Servo motor shaft, 3000 rpm, reversing, 20,000 a year. Stations are mm behind the motor's mounting face.

- Output: 14 h6, tip at -30; key 5 x 5 x 20 flush with the tip; M5 end thread 10 deep.
- Rubber seal lips for a 15 shaft, between -2.2 and 1.
- Front bearing, bore 15, from 3.8 to 14.8, held both ways; a 15 x 1 circlip (groove 14.3 x 1.1) holds its front.
- Balance rings, bore 15.98, at 22 to 24 and 78 to 80.
- Rotor packs between them, bore 16 +0.018/-0.035, with a tab 2.46 wide that reaches in to radius 7. They go on from the rear.
- Rear bearing, bore 12, from 90.5 to 100.5, pressed against a shoulder.
- Encoder hub, bore 8, from 105.5 to a shaft end at 111.5; it must turn to any angle.

Loads: 245 N sideways at -15, 98 N along the axis either way, 3.82 N m.

The rotor, rear bearing and encoder hub go on from the rear, the front bearing and seal from the front. So the steps fall away from one collar, 19 across, between 14.8 and 22. It stops the front bearing on one side and the first balance ring on the other.

The weakest section is the circlip groove: 245 x 18.9 / 287 mm³ = 16 MPa of bending, perhaps three times that at its sharp corners. C45 carries that easily and can be induction hardened where the seal runs. The shaft is turned from both ends, and its seats are ground between centres. At the tip, the mouth of the end thread serves as the centre. With a 90° countersink, 6 across and only 0.5 deep, a 60° centre would ride on the thread's edge, so the countersink is 60°, 7 across and 1.7 deep. This still leaves 0.5 to the keyway's floor, and the thread still ends 10 from the tip.

Both journals are 0.005 over size, with k5 limits, for a press fit. The circlip groove's loaded flank is held within 0.03, because it sets the end play under a push.

The rotor seat is 16.02. Its keyway has a floor 6.8 from the axis, 0.2 below the tab, and runs out to the rear so that the packs can slide on. The neck behind is 15.5. The stub is plain and round, 7.99, which leaves the hub free to turn.

CAD program (FreeCAD, mm):

```python
"""Shaft."""

import FreeCAD as App
import Part
from FreeCAD import Vector
from math import radians, tan

FRONT_BEARING, FRONT_BEARING_AT = (15, 35, 11, 21.4), 3.8  # 6202, locating
REAR_BEARING, REAR_BEARING_AT = (12, 32, 10, 18.4), 90.5  # 6201, floating
FRONT_JOURNAL_D, REAR_JOURNAL_D = FRONT_BEARING[0] + 0.005, REAR_BEARING[0] + 0.005
SHAFT_CLIP_T, SHAFT_GROOVE_D, SHAFT_GROOVE_W = 1, 14.3, 1.1  # DIN 471, 15 x 1
SHAFT_CLIP_PLAY = 0.03  # the groove's loaded flank is held to the collar within this; its spare width lies under the bearing's corner
COLLAR_AT = FRONT_BEARING_AT + FRONT_BEARING[2]
SHAFT_GROOVE_AT = FRONT_BEARING_AT - SHAFT_CLIP_T - SHAFT_CLIP_PLAY
WAVE_AT = REAR_BEARING_AT + REAR_BEARING[2]
TIP_AT = -30
OUTPUT_D = 14
STEP_AT = -2.8
KEY_W, KEY_L, KEYWAY_DEEP = 5, 20, 3
KEYWAY_W = KEY_W - 0.02  # P9
END_THREAD = 5
END_THREAD_DEEP = 10
END_SINK_D = 7  # a 60 degree countersink: the tip's centre for grinding
COLLAR_D, CORE_SEAT_D, NECK_D, STUB_D, END_AT = 19, 16.02, 15.5, 7.99, 111.5
CORE_KEYWAY_W, CORE_KEYWAY_FLOOR = 2.5, 6.8  # clocks both rotor packs
SHAFT_CHAMFER = 0.5
CENTRE_D = 3
SHEET, SHEETS, STACK_AT = 0.5, 108, 24
STACK = SHEET * SHEETS
BALANCE_T = 2
COLLAR_END_AT, NECK_AT = STACK_AT - BALANCE_T, STACK_AT + STACK + BALANCE_T + 1


def slope(angle):
    return tan(radians(angle))


def half_section(points):
    """Half of a round piece, as (radius, z), for a revolve."""
    corners = [Vector(r, 0, z) for r, z in points]
    return Part.Face(Part.makePolygon(corners + corners[:1]))


def turned(points):
    return half_section(points).revolve(Vector(0, 0, 0), Vector(0, 0, 1), 360)


def slot(floor, start, end, width):
    """A slot cutter along z, from its floor outwards in x; start and end are the centres of its round ends."""
    r = width / 2
    wire = Part.Wire([
        Part.LineSegment(Vector(floor, r, start), Vector(floor, r, end)).toShape(),
        Part.Arc(Vector(floor, r, end), Vector(floor, 0, end + r), Vector(floor, -r, end)).toShape(),
        Part.LineSegment(Vector(floor, -r, end), Vector(floor, -r, start)).toShape(),
        Part.Arc(Vector(floor, -r, start), Vector(floor, 0, start - r), Vector(floor, r, start)).toShape(),
    ])
    return Part.Face(wire).extrude(Vector(KEY_W, 0, 0))


def shaft_profile():
    """(radius, station) from the tip to the end."""
    c, out, front, rear = SHAFT_CHAMFER, OUTPUT_D / 2, FRONT_JOURNAL_D / 2, REAR_JOURNAL_D / 2
    collar, core, neck, stub = COLLAR_D / 2, CORE_SEAT_D / 2, NECK_D / 2, STUB_D / 2
    return [(out - c, TIP_AT), (out, TIP_AT + c), (out, STEP_AT), (front, STEP_AT + c), (front, COLLAR_AT), (collar, COLLAR_AT), (collar, COLLAR_END_AT),
            (core, COLLAR_END_AT), (core, NECK_AT), (neck, NECK_AT + 1), (neck, REAR_BEARING_AT), (rear, REAR_BEARING_AT), (rear, WAVE_AT), (rear - c, WAVE_AT + c),
            (stub, WAVE_AT + c), (stub, END_AT - c), (stub - c, END_AT)]


sink = (END_SINK_D - END_THREAD) / 2 / slope(30)
shaft = turned([(0, TIP_AT), *shaft_profile(), (CENTRE_D / 2, END_AT), (0, END_AT - CENTRE_D / 2 / slope(30))])
shaft = shaft.cut(turned([(0, TIP_AT), (END_SINK_D / 2, TIP_AT), (END_THREAD / 2, TIP_AT + sink), (END_THREAD / 2, TIP_AT + END_THREAD_DEEP), (0, TIP_AT + END_THREAD_DEEP)]))

# keyway, open at the tip
key_reach = KEY_L - KEYWAY_W / 2
shaft = shaft.cut(slot(OUTPUT_D / 2 - KEYWAY_DEEP, TIP_AT - key_reach, TIP_AT + key_reach, KEYWAY_W))

# its circlip takes a push on the shaft's tip
groove_at = Vector(0, 0, SHAFT_GROOVE_AT)
groove = Part.makeCylinder(COLLAR_D / 2, SHAFT_GROOVE_W, groove_at).cut(Part.makeCylinder(SHAFT_GROOVE_D / 2, SHAFT_GROOVE_W, groove_at))
shaft = shaft.cut(groove)

# for the rotor packs, open to the rear
shaft = shaft.cut(slot(CORE_KEYWAY_FLOOR, STACK_AT, WAVE_AT, CORE_KEYWAY_W))

result = shaft.removeSplitter()
Part.show(result)
```
